High in a machine cabin, two columns must be tied together, and the end wall beside them needs support near its top.

- The columns are 101.6 mm square steel; their facing sides are 2,326.8 mm apart. They start level with the wall frame's inner face.
- From one column, the wall is fastened at 979 and 2,099 mm by angle cleats, which stand on the beam and are welded to it. The wall's screws lie 76.2 mm above the beam's top.
- A person may push the wall outward or inward with 500 N at either cleat. It should give no more than 3 mm.
- Machines are lowered past the beam by crane, so it may project at most 60 mm from the wall frame. It must not touch that frame, which is fitted later.
- A 0.4 kg camera may hang on its side.
- Two in each cabin, 40 a year.

The limit of 60 mm toward the crane opening decides the section. A 50.8 × 101.6 × 3 mm steel box, stood on edge, fills 52.8 mm, including 2 mm of air to the wall frame. Laid flat it would be stiffer against the push, but would stick out more than 100 mm.

On edge, the sideways second moment is 3.8×10⁵ mm⁴. With 500 N at the cleat nearest the middle, the beam bends 1.6 mm and sees about 19 MPa. The push comes in at the wall's screws, 127 mm above the beam's middle: the beam's twist adds under 0.1 mm there, and the leg of the cleat, 60 mm wide and 4.76 mm thick, bends another 0.7 mm. That makes about 2.4 mm of the 3 mm allowed, so a 3 mm wall is enough.

Upright, it also has 101.6 mm of height for the weld to each column, and a flat side for the camera. Its flat top takes the cleats.

The beam is sawn square to 2,326.8 mm and has no holes. The cleats are welded on once the wall stands, where its threads ask for them, so nothing needs drilling in advance. At about 16 kg, it is easily lifted into place.

CAD program (build123d, mm):

```python
"""Tie beam, drawn on end: its length runs up Z from one column's side, its upright 101.6 mm lies along Y."""

import math
from collections import namedtuple
from build123d import *

Holes = namedtuple("Holes", "spots way d depth kind", defaults=["through"])  # through, from behind, countersunk, flush, tapped (fine, through), reamed (jig, through)
Seat = namedtuple("Seat", "at way d depth cored lead", defaults=[0, 0])  # round pocket; cored: the hole that is there; lead: lead-in
Facing = namedtuple("Facing", "at way length width")
RingFace = namedtuple("RingFace", "at way d inner")
Pocket = namedtuple("Pocket", "at way length width depth corner")
Groove = namedtuple("Groove", "at way inner d depth")  # a ring groove in a face
Tube = namedtuple("Tube", "w h wall length holes", defaults=[()])
WAYS = {"+X": Vector(1, 0, 0), "-X": Vector(-1, 0, 0), "+Y": Vector(0, 1, 0), "-Y": Vector(0, -1, 0), "+Z": Vector(0, 0, 1), "-Z": Vector(0, 0, -1)}
PITCH = {3: 0.5, 4: 0.7, 5: 0.8, 6: 1, 8: 1.25, 10: 1.5, 12: 1.75, 16: 2}  # ISO 261 coarse
DRAFT = 1.5  # on sand castings
SKIM = 10  # the face mill clears this much over a faced pad
PORT_PITCH = 1  # oil ports M10 x 1, for plugs to DIN 908
FLUSH_HEAD = 17.92
SINK = 1.5


def facing(at, way):
    """The plane through a point that looks along a way."""
    return Plane(origin=at, x_dir=(0, 1, 0) if "X" in way else (1, 0, 0), z_dir=WAYS[way])


def polar(radius, angle):
    return radius * math.cos(math.radians(angle)), radius * math.sin(math.radians(angle))


CABIN_X = 4100
BAR = 50.8
POST = 101.6
INSET = BAR + POST / 2  # columns and ring beams
COLUMN_X = 1570
TIE_BEAM = Tube(BAR, POST, 3, CABIN_X - INSET - COLUMN_X - POST)


def rod(d, start, end, plane=Plane.XY):
    return Solid.make_cylinder(d / 2, end - start, plane.offset(start))


def revolved(profile, plane=Plane.XY, blend=0):
    """A profile of (radius, height) turned about the plane's normal; blend rounds its corners."""
    with BuildPart() as body:
        with BuildSketch(Plane.XZ) as half:
            Polygon(*profile, align=None)
            if blend:
                fillet(half.vertices().filter_by(lambda corner: corner.X > 0), blend)
        revolve(axis=Axis.Z)
    return plane * body.part.solid()


def hull(circles, grow=0):
    """The face inside a band drawn round circles (x, y, radius), which are listed anticlockwise."""
    rounds = [(Vector(x, y), r + grow) for x, y, r in circles]
    pairs = list(zip(rounds, rounds[1:] + rounds[:1]))
    normals = [math.degrees(math.atan2((b - a).Y, (b - a).X) - math.acos((ra - rb) / (b - a).length)) for (a, ra), (b, rb) in pairs]
    edges = []
    for k, ((a, ra), (b, rb)) in enumerate(pairs):
        before, after = normals[k - 1], normals[k]
        arc = [a + Vector(polar(ra, angle)) for angle in (before, before + (after - before) % 360 / 2, after)]
        edges += [Edge.make_three_point_arc(*arc), Edge.make_line(arc[2], b + Vector(polar(rb, after)))]
    return Face(Wire(edges))


def oblong(x0, x1, y0, y1, r):
    return [(x0 + r, y0 + r, r), (x1 - r, y0 + r, r), (x1 - r, y1 - r, r), (x0 + r, y1 - r, r)]


def drafted(circles, start, end, plane=Plane.XY, draft=DRAFT, blend=0, grow=0):
    """An outline extruded along the plane's normal; it narrows toward its end, whose edge is rounded by blend."""
    with BuildPart() as body:
        extrude(hull(circles, grow), amount=abs(end - start), taper=draft)
        if blend:
            fillet(body.faces().sort_by(Axis.Z)[-1].edges(), blend)
    solid = body.part.solid()
    return plane.offset(start) * (solid if end > start else solid.mirror(Plane.XY))


def drilled_depth(holes):
    """How deep the drill's full diameter goes."""
    return holes.depth + {"tapped": 2 * PITCH.get(holes.d, 0), "reamed": 1, "jig reamed": 0.05}.get(holes.kind, 0)


def thread_pitch(holes):
    return PORT_PITCH if "fine" in holes.kind else PITCH[holes.d] if "tapped" in holes.kind else 0


def drill_size(holes):
    if "reamed" in holes.kind and holes.d > 13:
        return round(math.floor((holes.d - 0.1) * 64 / IN) * IN / 64, 3)
    return round(holes.d - (0.2 if "reamed" in holes.kind else thread_pitch(holes)), 1)


def countersink(holes):
    """The depth of the cone for a rivet nut's head, or for a flush screw's."""
    return {"countersunk": SINK, "flush": (FLUSH_HEAD - holes.d) / 2}.get(holes.kind, 0)


def machine(*cuts):
    """Takes faces, seats, keyways and holes off the piece being built."""
    for cut in cuts:
        if isinstance(cut, Holes):
            r, core, deep = cut.d / 2, drill_size(cut) / 2, drilled_depth(cut)
            tip = [(core, -cut.depth), (core, -deep), (0, -deep - 0.36 * core)] if deep > cut.depth else [(0, -cut.depth)]
            mouth = [(r + sink, 0), (r, -sink)] if (sink := countersink(cut)) else [(r, 0)]
            hole = revolved([(0, 0), *mouth, (r, -cut.depth), *tip])
            add([facing(spot, cut.way) * hole for spot in cut.spots], mode=Mode.SUBTRACT)
            continue
        plane = facing(cut.at, cut.way)
        if isinstance(cut, Seat):
            mouth = [(cut.d / 2 + cut.lead, 0), (cut.d / 2, -cut.lead)] if cut.lead else [(cut.d / 2, 0)]
            tool = revolved([(0, 0), *mouth, (cut.d / 2, -cut.depth), (0, -cut.depth)], plane)
        elif isinstance(cut, RingFace):
            tool = rod(cut.d, 0, SKIM, plane)
        elif isinstance(cut, Groove):
            tool = revolved([(cut.inner / 2, 0), (cut.d / 2, 0), (cut.d / 2, -cut.depth), (cut.inner / 2, -cut.depth)], plane)
        elif isinstance(cut, Pocket):
            tool = drafted(oblong(-cut.width / 2, cut.width / 2, -cut.length / 2, cut.length / 2, cut.corner), -cut.depth, 1, plane, 0)
        elif isinstance(cut, Facing):
            tool = drafted(oblong(-cut.length / 2, cut.length / 2, -cut.width / 2, cut.width / 2, 25), 0, SKIM, plane, 0)
        else:
            ends = [(0, side * (cut.length - cut.width) / 2, cut.width / 2) for side in (-1, 1)]
            tool = drafted(ends, -cut.depth, 1, plane, 0)
        add(tool, mode=Mode.SUBTRACT)


tube = TIE_BEAM

with BuildPart() as length:
    with BuildSketch():
        if tube.wall:
            RectangleRounded(tube.w, tube.h, 2 * tube.wall)
            RectangleRounded(tube.w - 2 * tube.wall, tube.h - 2 * tube.wall, tube.wall, mode=Mode.SUBTRACT)
        else:
            Rectangle(tube.w, tube.h)
    extrude(amount=tube.length)
    machine(*tube.holes)

result = length.part
```
